Twenty curved magnets ride on the rotor core of a small servo motor, in two rows of ten, and this part is what the 22 mm long core is stacked from. About the shaft's axis, each magnet has an inner radius of 15.52 mm, spans 32° and is 1 mm thick at its side edges, with a thin thread wound over all of them; the shaft has a straight knurl of 16.05 mm that must drive the core. The peak torque is 2.23 N m, speeds reach 7,150 rpm, one row stands 3° ahead of the other, and 100,000 rotors are built a year.

The core has to carry flux and seat magnets exactly, at 4.4 million sheets a year. Stamping from 0.5 mm M400-50A does both, and self-bonding varnish joins the sheets into two packs of 22. One die serves both rows, since the packs are simply pressed on 3° apart.

The outside is 31 mm, which leaves 0.02 mm for glue under each magnet. At peak torque a magnet passes 2.23 / 20 / 0.0155 = 7 N, little for a bond of about 95 mm², so the ten ribs are there to place the magnets. The gap between two magnets is 4°, or 1.08 mm, and each rib is 0.9 mm wide. It stands 0.6 mm high, below the magnets' 1 mm edges, so the thread never rides on it.

The bore is a plain 16 mm. The knurl is 0.05 mm larger and cuts its own grip, so no keyway upsets the balance.

The part in build123d (millimetres):

```python
"""Rotor lamination. Bonded into two packs, which the press fixture sets 3 degrees apart by their ribs."""

from build123d import *

SHEET = 0.5
POLES = 10
CORE_D = 31
CORE_BORE = 16
CORE_RIB_W = 0.9
CORE_RIB_H = 0.6

with BuildPart() as lamination:
    with BuildSketch():
        Circle(CORE_D / 2)
        with PolarLocations(CORE_D / 2, POLES, 90 + 180 / POLES):
            RectangleRounded(2 * CORE_RIB_H, CORE_RIB_W, SHEET / 2)
        Circle(CORE_BORE / 2, mode=Mode.SUBTRACT)
    extrude(amount=SHEET)

result = lamination.part
```
